- Ballast for the foam nose of a small swimmer: it takes up the nose's spare lift and keeps one side down.
- Weight wanted: 1.3 to 1.45 g, without its trim screw.
- Datum: the centre of the half sphere, 8 mm in radius, that ends the nose's hollow. The weight's axis runs outward from there, 45 degrees off the nose's own axis.
- A 4.1 mm hole follows that axis through the foam, whose outer skin is 9.9 mm from the datum.
- A 3 mm vent on the nose's axis should stay open.
- An M2 × 6 trim screw must be reachable from outside through the hole, and changeable after the weight is fixed.
- It goes in from inside the hollow. Fresh water, and an alternating magnetic field that must not pull on it.
- Quantity: 10 a year.

The weight must be dense, non-magnetic and at home in water, so it is brass, turned and tapped in one chucking.

It is a round button, 9 mm across, with a dome of 7.95 mm radius that leaves 0.05 mm for glue in the 8 mm half sphere. At that width its rim ends at the edge of the vent. With the back face 4.85 mm from the sphere's centre, the volume is about 161 mm³, or 1.37 g.

A dome alone could slide round the hollow before the glue sets. A 4 mm peg in the 4.1 mm hole fixes its place. The peg ends 9.5 mm from the centre, about 0.4 mm under the foam's skin.

The M2 thread runs through the peg's own axis, so the button can be turned any way when it is glued. The thread opens 1.8 mm beyond the dome, clear of the glue, and the screw stays free to change.

The part in build123d (millimetres):

```python
"""Keel weight. A round button whose dome is glued into the nose's hollow. Its peg stands in the hole in the chin and sets its place.
The trim screw runs in the peg's own axis, so the button may be turned any way, and the thread opens clear of the glue."""

import math
from build123d import *

GLUE = 0.05  # play across a small glued seat
LEAD_IN = 0.3
HOLLOW_D = 16
KEEL_D = 9
KEEL_T = 3.1
KEEL_R = HOLLOW_D / 2 - GLUE  # of its domed face
KEEL_BACK = KEEL_R - KEEL_T  # along its axis, from the sphere's centre
KEEL_PEG_D = 4
KEEL_PEG_END = 9.5
TRIM_D = 2  # M2


def keel_dome(d):
    """Where the keel weight's domed face has that diameter, along its axis."""
    return math.sqrt(KEEL_R**2 - (d / 2) ** 2)


rim, peg = KEEL_D / 2, KEEL_PEG_D / 2
with BuildPart() as keel:
    with BuildSketch(Plane.XZ):
        with BuildLine():
            dome = RadiusArc((peg, keel_dome(KEEL_PEG_D)), (rim, keel_dome(KEEL_D)), KEEL_R)
            Polyline(dome @ 1, (rim, KEEL_BACK), (0, KEEL_BACK), (0, KEEL_PEG_END), (peg, KEEL_PEG_END), dome @ 0)
        make_face()
    revolve(axis=Axis.Z)
    chamfer(keel.edges().group_by(Axis.Z)[-1], LEAD_IN)
    with Locations((0, 0, KEEL_PEG_END)):
        Hole(TRIM_D / 2)

result = keel.part
```
